- Serves as the nut for the screw that caps a pump's flow.
- It sits in the adjuster's body. Datum is the seat there, a recess 27 mm across and 1 mm deep. Below it the body is threaded M16 x 1.5 for 13 mm.
- The wedge that the screw pushes comes up to 15 mm below the seat.
- The screw is M8 x 45. Its top stands 30 mm above the seat at full flow and 16 mm at the lowest cap, eleven turns further in.
- A locknut with a 17 mm collar, 11 mm high in all, clamps on the gland.
- With the flow capped at 350 bar, the screw pushes upward with about 9 kN.
- Dry side of the seal, outside the case. 2,000 a year.

About 9 kN comes up an M8 screw, so I want many turns on it. The thread runs through the whole gland, 20 mm or 16 turns, and the screw fills it at every setting.

Ten millimetres of that are below the seat, 5 mm clear of the wedge. The other ten are the hexagon. A taller one would cost the locknut its grip: at the lowest cap the screw ends 16 mm above the seat, which leaves 6 mm in the nut.

A 3 mm relief under the head lets the M16 thread run out and the head sit flat. The section there is 13.6 mm outside and 8 mm inside. Even if all the force crossed it, that is 9 kN / 95 mm² = 95 MPa, fine for free-cutting steel. I turn it and blacken it.

The hexagon is 21 mm across flats, so its 24 mm corners fit the recess. Its top is flat over 20 mm and carries the whole collar.

The part in build123d (millimetres):

```python
"""Stop gland."""

from math import sqrt
from build123d import *

GLAND_HEX = 21
GLAND_H = 10
GLAND_D = 16
GLAND_L = 10
SET_D = 8


def hex_blank(flats, h):
    """Round blank of a hexagon head, chamfered on top."""
    r = flats / sqrt(3) + 0.1
    return [(r, 0), (r, h - 1.6), (flats / 2 - 0.5, h)]


GLAND_STUD = [(GLAND_D / 2 - 1, -GLAND_L), (GLAND_D / 2, 1 - GLAND_L), (GLAND_D / 2, 0)]
GLAND_NECK = (GLAND_D / 2 - 1.2, -3, 3)


def turned(outline, *grooves):
    """Solid of revolution about z under an outline."""
    points = [(0, outline[0][1]), *outline, (0, outline[-1][1]), (0, outline[0][1])]
    with BuildPart() as part:
        with BuildSketch(Plane.XZ):
            with BuildLine():
                for a, b in zip(points, points[1:]):
                    if len(b) == 3:
                        RadiusArc(a[:2], b[:2], -b[2])
                    elif a[:2] != b:
                        Line(a[:2], b)
            make_face()
            for root, z, width in grooves:
                with Locations((root, z)):
                    Rectangle(root, width, align=Align.MIN, mode=Mode.SUBTRACT)
        revolve(axis=Axis.Z)
    return part.part


def hexagon(flats, z0, z1):
    with BuildPart() as part:
        with BuildSketch(Plane.XY.offset(z0)):
            RegularPolygon(flats / 2, 6, major_radius=False)
        extrude(amount=z1 - z0)
    return part.part


with BuildPart() as part:
    add(turned(GLAND_STUD + hex_blank(GLAND_HEX, GLAND_H), GLAND_NECK))
    add(hexagon(GLAND_HEX, -GLAND_L, GLAND_H), mode=Mode.INTERSECT)
    Hole(SET_D / 2)

result = part.part
```
